Inside a round instrument case, one piece holds two circuit boards and a removable display. Heights (z) are from its underside; angles from +x.

- Case: three feet at (±32, 12) and (0, -34), 4.2 mm screws; 93 mm of room at the feet. A 10 mm foot rises at (-22, -25), and a 9.5 mm wide rib from x -37 outward at y 0.
- Boards: one 77 mm across at z 10, screwed at (±22, 25) and (22, -25), with a notch for the rib and 8 mm holes for the other's posts; one at z 28, cut from the same round at x -8 and y ±31, screwed at (-3, ±26) and (31, 0). Screws are 2.9 mm, reaching 7.9 mm in.
- Cables enter from -x, at z 22 to 42.
- Display: its board, 83.5 mm across, rests at z 66. Its shell has an inner bead of 84.4 mm at z 62.5 and four slots, 3.8 mm wide, at 5° and every 90°. It must pull off by hand and seat in any quarter.
- Flame-retardant and insulating; -40 to 60 °C.
- 3,000 yearly.

Posts, clips and insulation in one piece point to injection moulding, in flame-retardant PC-ABS with 2 mm walls and 1° of draft. It needs no slides: the mould parts at the clips' crest.

The form is a cup with an 18 mm rim. Above the rim, three openings leave three springy arms; the widest, 90°, faces the cables. Each arm ends in a ramped barb with its crest at 85.9 mm, which catches the shell's bead by 0.75 mm a side. Over 45 mm of arm, with about 5 mm from its neutral line to its edge, the strain is 3 × 5 × 0.75 / 45² = 0.6%, so it can be pulled off often. The pull itself is to be tested.

A 3 mm lug on each arm enters the shell's slots and sets the quarter.

The posts are 6 mm across with 2.3 mm pilots, 8.6 mm deep. The three tall ones are cored from behind to avoid thick plastic. Openings in the floor pass the foot and the rib.

CAD program (CadQuery, mm):

```python
"""Carrier. Its underside lies at z -20 here, so the brief's heights are 20 mm more."""

from math import cos, radians, sin, tan
import cadquery as cq

RIB_X = -42
FOOT_AT = [(-32, 12), (32, 12), (0, -34)]
BOND_AT = (-22, -25)  # a taller foot earths the supply board
FACE_Z = 56
SHELL_D = 90
WALL = 2
DRAFT = 1
BOARD_T = 1.6
KEY_FLANGE = 1
SWITCH_H = 5
KEY_PLAY = 0.4  # keeps keys off their switches, and the shell off the screen
SCREEN_T = KEY_FLANGE + SWITCH_H
DISPLAY_Z = FACE_Z - WALL - KEY_PLAY - SCREEN_T - BOARD_T
CARRIER_Z, CARRIER_RIM, ARM_D, BARB, BARB_RAMP, BARB_Z = -20, 18, 84.3, 0.8, 0.8, DISPLAY_Z - 2.5
ARM_GAPS = [(30, 80), (135, 225), (280, 330)]  # degrees; the widest faces the cable entries
LUG_W = 3
LUG_TURN = 5
LUG_DRAFT = 5
FOOT_CLEAR = 4.6
BOND_PASS = 11.5
RIB_PASS = 12
POST_D = 6
POST_PILOT = 2.3
PILOT_DEEP = 8.6
SUPPLY_POSTS, SENSOR_POSTS = [(-22, 25), (22, 25), (22, -25)], [(-3, 26), (-3, -26), (31, 0)]
SUPPLY_Z = -10
SENSOR_Z = 8
BOARD_SEATS = [(SUPPLY_POSTS, SUPPLY_Z), (SENSOR_POSTS, SENSOR_Z)]


def turned(profile):
    """The solid of a closed (diameter, height) profile."""
    return cq.Workplane("XZ").polyline([(d / 2, z) for d, z in profile]).close().revolve(360, (0, 0, 0), (0, 1, 0))


def narrowed(d, length, draft):
    return d - 2 * abs(length) * tan(radians(draft))


def drafted(d, start, end, draft):
    """A round solid of diameter d at start, which narrows toward end."""
    return turned([(0, start), (d, start), (narrowed(d, end - start, draft), end), (0, end)])


def rib_notch(width, height):
    """The notch that passes the case's rib: round at its inner end, and out through the wall."""
    x = RIB_X - width / 2
    top_width = narrowed(width, height, -DRAFT)
    return (
        cq.Workplane("XY", origin=(0, 0, CARRIER_Z))
        .moveTo(x, 0)
        .slot2D(width + width, width)
        .workplane(offset=height)
        .moveTo(x, 0)
        .slot2D(width + top_width, top_width)
        .loft(ruled=True)
    )


def carrier_outside():
    """The carrier's outer form, with the barb that holds the display."""
    foot, crest = narrowed(ARM_D, BARB_Z - CARRIER_Z, DRAFT), ARM_D + 2 * BARB
    outside = turned([(0, CARRIER_Z), (foot, CARRIER_Z), (ARM_D, BARB_Z - BARB_RAMP), (crest, BARB_Z), (ARM_D - 0.6, DISPLAY_Z), (0, DISPLAY_Z)])
    for x, y in SENSOR_POSTS:  # the tall posts are cored from behind
        core = drafted(POST_D - WALL, CARRIER_Z, SENSOR_Z - PILOT_DEEP - WALL, DRAFT)
        outside = outside.cut(core.translate((x, y, 0)))
    return outside


floor = CARRIER_Z + WALL
room = drafted(ARM_D - 2 * WALL, DISPLAY_Z, floor, DRAFT)
for start, end in ARM_GAPS:  # three openings leave three springy arms
    corners = [(r * cos(radians(a)), r * sin(radians(a))) for r, a in ((20, end), (20, start), (70, start), (70, end))]
    gap = (
        cq.Workplane("XY", origin=(0, 0, CARRIER_Z + CARRIER_RIM))
        .polyline(corners)
        .close()
        .extrude(FACE_Z - CARRIER_Z, taper=-DRAFT)
    )
    room = room.union(gap)
for posts, top in BOARD_SEATS:
    for x, y in posts:
        room = room.cut(drafted(POST_D, top, floor, -DRAFT).translate((x, y, 0)))
        room = room.union(drafted(POST_PILOT, top, top - PILOT_DEEP, DRAFT / 2).translate((x, y, 0)))
room = room.edges().filter(lambda e: abs(e.Center().z - floor) < 0.1).fillet(WALL / 4)

lugs = (
    cq.Workplane("XY", origin=(0, 0, BARB_Z))
    .polarArray(ARM_D / 2 - 1, LUG_TURN - 90, 180, 3)
    .rect((SHELL_D - ARM_D) / 2 + 0.7, LUG_W, centered=(False, True))
    .extrude(DISPLAY_Z - BARB_Z, taper=LUG_DRAFT)
)
bond_pass = drafted(BOND_PASS, CARRIER_Z, CARRIER_Z + CARRIER_RIM, -DRAFT).translate((*BOND_AT, 0))

carrier = (
    carrier_outside()
    .cut(room)
    .union(lugs)
    .cut(rib_notch(RIB_PASS, CARRIER_RIM))
    .cut(bond_pass)
    .copyWorkplane(cq.Workplane("XY", origin=(0, 0, DISPLAY_Z)))
    .pushPoints(FOOT_AT)
    .hole(FOOT_CLEAR)
)

result = carrier
```
